The crown cage of a flexible ball bearing can creep forward off its balls. This part stops it. Positions are measured forward from the front face of the bearing's inner ring.
- Shaft: 17 mm across, with a 30.5 mm lip whose front face lies at 0.8 mm. A circlip's rear face lies at 1.6 mm; the part sits between them.
- Cage: 32.65 to 35.85 mm in diameter, front edge at 0.4 mm.
- Bearing outer ring: front face at 0, bore 37.2 mm at its narrowest; it turns the other way and must not be touched.
- Tube around it: 39.6 mm at its narrowest.
- Load: the cage's drift only, no gear thrust.
- Turns with the shaft, up to 7,300 rpm, in grease at up to 60 °C.
- Quantity: 1,500 a year.

A flat washer does this job. It is laser cut from 0.8 mm stainless 304, which fills the space between lip and circlip. Only the cage's light drift pushes on it, so the 2.75 mm that stands out past the lip needs no stiffening.

The outside is 36 mm. That covers the whole cage, which ends at 35.85, and stays 0.6 mm a side inside the outer ring's narrowest bore. The washer also sits 0.8 mm in front of that ring, so the two can't rub. The cage can move 0.4 mm before it touches.

The bore is 17.2 mm, which slides over the 17 mm shaft with 0.1 mm a side. At 7,300 rpm so small an offset does no harm on a light part.

After cutting it is tumbled, because a loose burr would end up in the grease among the balls.

The part in CadQuery (millimetres):

```python
"""Cage guard. Keeps the flexible bearing's cage from walking off the balls.

z = 0 is the face on the circlip, 1.6 mm in front of the bearing's inner ring; z points to the rear.
"""

import cadquery as cq

GUARD_D, GUARD_BORE, GUARD_T = 36, 17.2, 0.8

washer = (
    cq.Workplane("XY")
    .circle(GUARD_D / 2)
    .circle(GUARD_BORE / 2)
    .extrude(GUARD_T)
)

result = washer
```
